One robot wrist uses this small 90° gear twice: once in the forearm's end and once in front of the last reducer. It must suit both places. Distances run back from the pitch cones' common point.

- Mate: module 4, 18 teeth, shafts at 90°.
- Bearings with a 40 mm bore in both places. The first starts at 50 mm, after a 1 mm shim; the second ends at 115 mm and in one place needs a retaining ring behind it.
- Drive: a male spline of module 1 with 26 teeth, at 87 to 111 mm in one place and from 85 mm in the other.
- In the first place a bush of 24 mm stands still inside the gear, as far back as 50 mm.
- Torque: 128 N·m at peak, in oil.
- Flanks can't be ground.
- 300 a year.

Two places with the same spline and bearing bore let one gear serve both, which doubles the batch to 300 a year.

The head has 18 teeth of module 4, about 16 mm wide. Behind it a 44 mm collar ends at 49 mm, where the shim sets the mesh, and a 40 mm seat carries both bearings. A groove at 115 mm takes the circlip where one is needed.

The bore is 29 mm as far as 85 mm, 2.5 mm clear of the standing bush all round. From there to the end at 120 mm it is splined, and so covers both drives. Between the bore and the 40 mm seat the peak torque shears the wall with 128,000 / 9,100 = 14 MPa.

It is turned from 16MnCr5 and broached, and its teeth are milled one space at a time. Case-hardening and barrel polishing follow, and the seats are ground last.

The part in build123d (millimetres):

```python
"""Twist mitre."""

import math
from collections import namedtuple
from build123d import *

LEAD = 0.5
PLAY = 0.04
JOURNAL = 0.01
PITCH = {3: 0.5, 4: 0.7, 5: 0.8, 6: 1, 8: 1.25, 10: 1.5, 12: 1.75, 16: 2, 20: 2.5}
DRILL_POINT = {"tap": 140, "ream": 118}  # blind holes are reamed in a jig, after a twist drill
Gear = namedtuple("Gear", "module teeth")
SMALL_MITRE = Gear(4, 18)
TWIST_SPLINE = Gear(1, 26)
BACKLASH, MITRE_BACKLASH = 0.1, 0.2
Circlip = namedtuple("Circlip", "seat t groove width free")  # DIN 471 on a shaft, DIN 472 in a bore; free: the diameter of its other edge
CIRCLIPS = {"Circlip": Circlip(65, 2.5, 62, 2.65, 74), "Circlip 40": Circlip(40, 1.75, 37.5, 1.85, 46), "Circlip 25": Circlip(25, 1.2, 23.9, 1.3, 30), "Circlip 37": Circlip(37, 1.5, 39, 1.6, 32)}
SHIM = 1  # a pack made up at fitting, between the collar and the first bearing, to set the gear's mesh
AXES = {"X": Vector(1, 0, 0), "Y": Vector(0, 1, 0), "Z": Vector(0, 0, 1)}


def sign(up):
    return 1 if up[0] == "+" else -1


def on(up, level, at=(0, 0), spin=0):
    """The place on a face, with z out of it."""
    point = list(at)
    point.insert("XYZ".index(up[1]), level)
    return Plane(point, AXES["Y" if up[1] == "X" else "X"], AXES[up[1]] * sign(up)).location * Rot(0, 0, spin)


def pilot_hole(cut):
    """Diameter and full depth of the drill that goes before a tap or reamer."""
    if cut.kind == "tap":
        return round(cut.d - PITCH[cut.d] + 0.01, 1), cut.depth + (0 if cut.through else 2 * PITCH[cut.d])
    return cut.d - 0.3, cut.depth


def cutter(cut):
    """What a cut takes away at one place."""
    top, r = cut.stock + 0.2, cut.d / 2
    with BuildPart() as room:
        if cut.kind == "flat":
            w, h = (abs(b - a) for a, b in zip(*cut.at))
            with BuildSketch():
                if min(w, h) > cut.d + 0.01:
                    RectangleRounded(w, h, r)
                else:
                    SlotOverall(max(w, h), cut.d, rotation=90 * (h > w))
            extrude(amount=top)
        else:
            bottom = -cut.depth - 0.2 * cut.through
            side = [(r + cut.lead, top), (r + cut.lead, 0), (r, -cut.lead)] if cut.lead else [(r, top)]
            end = [(0, bottom)]
            if cut.kind in ("tap", "ream") and not cut.through:
                d, deep = pilot_hole(cut)
                point = d / 2 / math.tan(math.radians(DRILL_POINT[cut.kind] / 2))
                end = [(d / 2, bottom)] * (deep > cut.depth) + [(d / 2, -deep), (0, -deep - point)]
            with BuildSketch(Plane.XZ):
                Polygon((0, top), *side, (r, bottom), *end, align=None)
            revolve(axis=Axis.Z)
    return room.part


def machining(cuts):
    """All that the cuts take away."""
    rooms = []
    for cut in cuts.values():
        shape = cutter(cut)
        places = [[(a + b) / 2 for a, b in zip(*cut.at)]] if cut.kind == "flat" else cut.at
        rooms += [on(cut.up, cut.level, p) * shape for p in places]
    return rooms


Turned = namedtuple("Turned", "start outside inside grooves lead reliefs cone", defaults=((), (), LEAD, (), 0))
Teeth = namedtuple("Teeth", "gear start end")
Mitre = namedtuple("Mitre", "gear front back")  # measured from the cones' apex
SMALL_HEAD = Mitre(SMALL_MITRE, 25, 44)


def stepped(start, steps, out, lead=LEAD):
    """Points (radius, z) along a row of steps, with a lead-in on each edge that stands proud; out is -1 for a bore."""
    points, z = [], start
    for k, (d, end) in enumerate(steps):
        r = d / 2
        before, after = (d and (not 0 <= n < len(steps) or (d - steps[n][0]) * out > 2 * lead) for n in (k - 1, k + 1))
        points += [(r - out * lead, z), (r, z + lead)] if before else [(r, z)]
        points += [(r, end - lead), (r - out * lead, end)] if after else [(r, end)]
        z = end
    return points


def mitre_blank(head):
    r, lift = head.gear.module * head.gear.teeth / 2, head.gear.module * math.sqrt(0.5)
    return [(head.front * (r + lift) / (r - lift), head.front), (r + lift, r - lift), (2 * r - head.back, head.back)]


def profiles(size, head=None):
    outside = mitre_blank(head) + [(size.outside[0][0] / 2, head.back)] + stepped(head.back, size.outside, 1)[2:] if head else stepped(size.start, size.outside, 1, size.lead)
    if size.cone:
        d, end = size.outside[-1]
        outside[-2:] = [(d / 2, end - size.cone), (d / 2 - size.cone, end)]
    return outside, stepped(size.start, size.inside or [(0, size.outside[-1][1])], -1, size.lead)


def half_tooth(module, teeth, backlash, r):
    """Half the angle that an involute tooth of 20 degrees takes at radius r."""
    pitch_r, angle = module * teeth / 2, math.radians(20)
    there = math.acos(min(1, pitch_r * math.cos(angle) / r))
    return (math.pi * module / 2 - backlash) / (2 * pitch_r) + math.tan(angle) - angle - math.tan(there) + there


def spur_gaps(teeth):
    m, count = teeth.gear
    r, step = m * count / 2, 2 * math.pi / count
    radii = [r - 1.25 * m, max(r - m, r * math.cos(math.radians(20))), r, r + m]
    edges, flanks = [], []
    for k in range(count):
        flanks += [[Vector(q, 0, teeth.start).rotate(Axis.Z, math.degrees(k * step + side * half_tooth(m, count, BACKLASH, q))) for q in radii] for side in (-1, 1)]
    for k, flank in enumerate(flanks):
        level = 0 if k % 2 else 3
        edges += [Edge.make_line(*flank[:2]), Edge.make_three_point_arc(*flank[1:]), Edge.make_line(flank[level], flanks[(k + 1) % len(flanks)][level])]
    return Solid.extrude(Face(Wire.make_circle(r + 2 * m, Plane.XY.offset(teeth.start)), [Wire(edges)]), (0, 0, teeth.end - teeth.start))


def mitre_gap(gear):
    """One side of the tooth space on +x, from its root outward, as points on the back cone."""
    m, r, c = gear.module, gear.module * gear.teeth / 2, math.sqrt(0.5)
    points = []
    for high in (-1.2, -0.6, -0.1, 0.45, 1.15):
        q = r / c + high * m
        turn = math.pi * c / gear.teeth - half_tooth(m, gear.teeth / c, MITRE_BACKLASH, q)
        lift = (q * math.cos(turn) - r / c) * c
        points.append(Vector(r + lift, q * math.sin(turn), r - lift))
    return points


def keyway_top(way):
    return way.bore / 2 + way.key.h - way.key.sunk + 0.2


def tip(gear):
    return gear.module * (gear.teeth + 2)


def spline_bore(gear):
    return gear.module * (gear.teeth - 1)


def spline_outline(gear):
    """The broach's section for a splined hub."""
    m, count = gear
    flank = [(r, half_tooth(m, count, BACKLASH - PLAY, r)) for r in (spline_bore(gear) / 2 - 0.1, m * (count + 0.5) / 2, tip(gear) / 2 + 0.1)]
    corners = [(r, 2 * math.pi * k / count + side * turn) for k in range(count) for side in (-1, 1) for r, turn in flank[::-side]]
    return [(r * math.cos(turn), r * math.sin(turn)) for r, turn in corners]


def turned(size, cuts=None, teeth=None, keyway=None, head=None, spline=None):
    outside, inside = profiles(size, head)
    with BuildPart() as piece:
        with BuildSketch(Plane.XZ):
            Polygon(*outside, *inside[::-1], align=None)
            for d, start, end in size.grooves:
                with Locations((d / 2, start)):
                    Rectangle(50, end - start, align=Align.MIN, mode=Mode.SUBTRACT)
            for d, start, end in size.reliefs:
                with Locations((0, start)):
                    Rectangle(d / 2, end - start, align=Align.MIN, mode=Mode.SUBTRACT)
        revolve(axis=Axis.Z)
        if spline:
            with BuildSketch(Plane.XY.offset(spline.start)):
                Polygon(*spline_outline(spline.gear), align=None)
            extrude(amount=spline.end - spline.start, mode=Mode.SUBTRACT)
        if keyway:
            with Locations((0, 0, keyway.start)):
                Box(keyway_top(keyway), keyway.key.w + PLAY, keyway.end - keyway.start, align=(Align.MIN, Align.CENTER, Align.MIN), mode=Mode.SUBTRACT)
        if cuts:
            add(machining(cuts), mode=Mode.SUBTRACT)
        if teeth:
            add(spur_gaps(teeth), mode=Mode.SUBTRACT)
        if head:
            side = mitre_gap(head.gear)
            gap = Solid.make_loft([Wire.make_polygon([p * k for p in side + [Vector(p.X, -p.Y, p.Z) for p in side[::-1]]]) for k in (0.55, 1.1)], ruled=True)
            with PolarLocations(0, head.gear.teeth, 180 / head.gear.teeth):
                add(gap, mode=Mode.SUBTRACT)
    return piece.part


def clip_groove(name, ring_face, side):
    """The groove for a circlip that lies against a bearing's ring, on that side of it."""
    clip = CIRCLIPS[name]
    return (clip.groove, *sorted((ring_face, ring_face + side * clip.width)))


LAST_CLIP = 115
TWIST_MITRE = dict(size=Turned(SMALL_HEAD.front, [(44, 50 - SHIM), (40 + JOURNAL, 120)], [(29, 85), (spline_bore(TWIST_SPLINE), 120)], [clip_groove("Circlip 40", LAST_CLIP, 1)]),
                   head=SMALL_HEAD, spline=Teeth(TWIST_SPLINE, 85, 120))

result = turned(**TWIST_MITRE)
```
